We need a block that sets the rear axle's position, and with it the chain's tension, on a single-speed bike. There is one on each side, so 6,000 a year.

It slides fore and aft in a recess 22.5 mm wide and 9 mm deep, open at the rear. Take the axle's normal setting as zero: the recess ends 40 mm ahead of it, in corners of 6 mm radius. The axle is 9.525 mm in diameter, passes through the block and travels from 3 mm ahead to 10 mm behind zero. A nut with a 21 mm flange clamps the block against the recess floor.

An M5 jack screw, 20 mm long under a head 6.5 mm long and 8.5 mm across, rests its head on the recess's front wall. The chain pulls the axle forward with up to 1,700 N. Expect mud and water.

The front end is settled by the fully forward setting: 40 − 3 − 6.5 leaves 30.5 mm ahead of the axle, and the block takes 30. Its front corners have a 7 mm radius. It is 22 mm wide, for 0.25 mm of play a side, and 10 mm thick, so it stands 1 mm out of the recess under the nut.

The M5 hole is 22 mm deep. Fully forward the screw enters 19.5 mm; fully back, 6.5 mm of thread still holds. The drill point stops 1.4 mm short of the axle hole.

The axle hole is 10.2 mm. Under it the pull gives only 1,700 / (9.5 × 10) = 18 MPa, so aluminium 6061 is enough. The outline is constant through the thickness, so the block is laser cut from 10 mm plate, axle hole included, and then only drilled and tapped from the front.

The part in FreeCAD (millimetres):

```python
"""Tensioner."""

import FreeCAD as App
import Part
from FreeCAD import Vector

TENSIONER_T, TENSIONER_WIDTH, TENSIONER_ENDS, TENSIONER_HOLE = 10, 22, (-17, 30), 10.2
JACK_DEPTH = 22


def drilled(at, along, d, depth):
    """The room that a 118 degree drill leaves."""
    bore = Part.makeCylinder(d / 2, depth, at, along)
    tip = Part.makeCone(d / 2, 0, 0.3 * d, at + along * depth, along)
    return bore.fuse(tip)


def upright_edges(shape, x):
    """The vertical edges that stand at x."""
    return [
        e
        for e in shape.Edges
        if len(e.Vertexes) == 2
        and all(abs(v.X - x) < 1e-6 for v in e.Vertexes)
        and abs(e.Vertexes[0].Y - e.Vertexes[1].Y) < 1e-6
    ]


back, front = TENSIONER_ENDS
block = Part.makeBox(
    front - back, TENSIONER_WIDTH, TENSIONER_T, Vector(back, -TENSIONER_WIDTH / 2, 0)
)
block = block.makeFillet(3, upright_edges(block, back))
block = block.makeFillet(7, upright_edges(block, front))
block = block.cut(Part.makeCylinder(TENSIONER_HOLE / 2, TENSIONER_T + 2, Vector(0, 0, -1)))
block = block.cut(drilled(Vector(front, 0, TENSIONER_T / 2), Vector(-1, 0, 0), 5, JACK_DEPTH))

result = block
Part.show(result)
```
